- The top platform of a small laboratory robot; it also screens a nerve sensor from the electronics below. It must conduct and be earthed.
- Datum: drive axle (x = 0, rear positive), centre line, platform underside.
- On top: an amplifier, 112 × 132 mm, 0.42 kg, centred at x 5, y −6; a sensor disc, 80 mm in diameter, at x −119, y −23. A syringe holder stands between them. All are stuck down.
- Rear supports: two upright channels, outer faces at y ±91, x 24 to 38, ending 1.5 mm below the datum. Each has 3.1 mm rivet holes at x 28, 12 mm down, and x 34, 7.5 mm down.
- Front support: one post at x −148, y −68, with an M3 thread. It is bare aluminium and earthed.
- Leads and hands lie over its edges.
- A hand may rest on it with 10 N. Two a year.

One folded sheet does the work of platform, screen and brackets. I take 5052 aluminium, 1.5 mm thick, because it bends without cracking at a 1.5 mm inner radius and conducts well when left bare. The screw into the front post earths it. Laser cutting and a press brake need no special tool.

The sheet is 231 mm long, from x −164 to 67, which leaves about 5 mm beyond disc and amplifier. At the rear a tab on each side, 44 long and 18 deep, folds down outside the uprights with its inner face at 91 mm. Two rivets through each tab, set at different heights, stop it from rocking.

The front has only one post, so its other corner hangs free. A lip with a 15 mm flat, bent down by 100°, stiffens that edge across the full width. It does little against twist. With a hand's 10 N on the free corner, the bare sheet twists by 3 × 10 / (26,000 × 1.5³) = 0.00034 rad per mm. Over 172 mm from uprights to post, and 157 mm from post to corner, that is a dip of up to 9 mm. The stress is only some 13 MPa, so the sheet springs back. The outer edges are broken by 0.3 mm on both sides, so they don't cut leads or fingers. The lip's two lower corners and the tabs' four are rounded by 3 mm, because square ones would still catch both.

The model, in build123d:

```python
"""Upper deck. One sheet with a lip at the front and a tab on each side at the rear; z = 0 is its underside."""

import math
from build123d import *

M3_CLEAR = 3.4
SHEET_T, BEND_R = 1.5, 1.5
EDGE_BREAK = 0.3  # round the upper deck, on both sides
TOP_X, TOP_Y, TOP_Z = (-164, 67), 89.5, 151
LIP_H, LIP_ANGLE, TAB_X, TAB_H, TAB_CORNER = 15, 100, 23, 18, 3  # TAB_CORNER: the lip's too
POST_AT = (-148, -68)
UPRIGHT_Y = TOP_Y + BEND_R
RIVETS, RIVET_HOLE = [(28, 137.5), (34, 142)], 3.1
X, Y, Z = Vector(1, 0, 0), Vector(0, 1, 0), Vector(0, 0, 1)
CUT = Mode.SUBTRACT
UP = (Align.CENTER, Align.CENTER, Align.MIN)


def both(half):
    return -half, half


def block(x, y, z, mode=Mode.ADD):
    """A box between two values on each axis."""
    with Locations((sum(x) / 2, sum(y) / 2, sum(z) / 2)):
        Box(abs(x[1] - x[0]), abs(y[1] - y[0]), abs(z[1] - z[0]), mode=mode)


def boss(at, way, d, length, mode=Mode.ADD, end_d=None):
    """A cylinder, or a cone to end_d, that starts at a point."""
    with Locations(Plane(at, z_dir=way)):
        if end_d is None:
            Cylinder(d / 2, length, align=UP, mode=mode)
        else:
            Cone(d / 2, end_d / 2, length, align=UP, mode=mode)


def hole(at, way, d, depth, mouth=0):
    """A hole into a face, with a 90 degree mouth of that diameter."""
    boss(at, way, d, depth, CUT)
    if mouth:
        boss(at, way, mouth, (mouth - d) / 2, CUT, d)


outer_r = BEND_R + SHEET_T
root = TOP_X[0] + outer_r
with BuildPart() as deck:
    block((root, TOP_X[1]), both(TOP_Y), (0, SHEET_T))
    hole((*POST_AT, 0), Z, M3_CLEAR, SHEET_T)
    front = deck.faces().sort_by(Axis.X)[0]
    lip_axis = Axis((root, 0, -BEND_R), -Y)
    revolve(front, lip_axis, LIP_ANGLE)
    extrude(front.rotate(lip_axis, LIP_ANGLE), LIP_H)
    fillet(deck.edges().filter_by(Axis.Y, reverse=True).sort_by(Axis.Z)[:2], TAB_CORNER)  # the lip's lower corners
    for side in (-1, 1):
        with BuildSketch(Plane.XZ.offset(-side * TOP_Y)):
            with Locations((TAB_X, 0)):
                Rectangle(TOP_X[1] - TAB_X, SHEET_T, align=Align.MIN)
        revolve(axis=Axis((0, side * TOP_Y, -BEND_R), -side * X), revolution_arc=90)
        with BuildSketch(Plane.XZ.offset(-side * UPRIGHT_Y)) as tab:
            with Locations((TAB_X, SHEET_T - TAB_H)):
                Rectangle(TOP_X[1] - TAB_X, TAB_H - outer_r, align=Align.MIN)
            fillet(tab.vertices().group_by(Axis.Y)[0].sort_by(Axis.X)[-1], TAB_CORNER)
            with Locations(*((x, z - TOP_Z + SHEET_T) for x, z in RIVETS)):
                Circle(RIVET_HOLE / 2, mode=CUT)
        extrude(amount=SHEET_T, dir=side * Y)
    rim = deck.faces().filter_by(lambda face: any(math.isclose(edge.length, SHEET_T) for edge in face.edges())).edges()
    rim = rim.filter_by(lambda edge: not (edge.is_closed or math.isclose(edge.length, SHEET_T) or math.isclose(edge.center().X, TAB_X)))
    chamfer(rim, EDGE_BREAK)  # the tabs' front edges and lower front corners are broken too, and drawn square
    low = SHEET_T - TAB_H
    with BuildSketch(Plane.XZ):  # rounds the tabs' lower front corners; before the chamfer, it would run on up the front edges
        with BuildLine():
            CenterArc((TAB_X + TAB_CORNER, low + TAB_CORNER), TAB_CORNER, 180, 90)
            Polyline((TAB_X + TAB_CORNER, low), (TAB_X + TAB_CORNER, low - 1), (TAB_X - 1, low - 1), (TAB_X - 1, low + TAB_CORNER), (TAB_X, low + TAB_CORNER))
        make_face()
    extrude(amount=UPRIGHT_Y + 2 * SHEET_T, both=True, mode=CUT)

result = deck.part
```
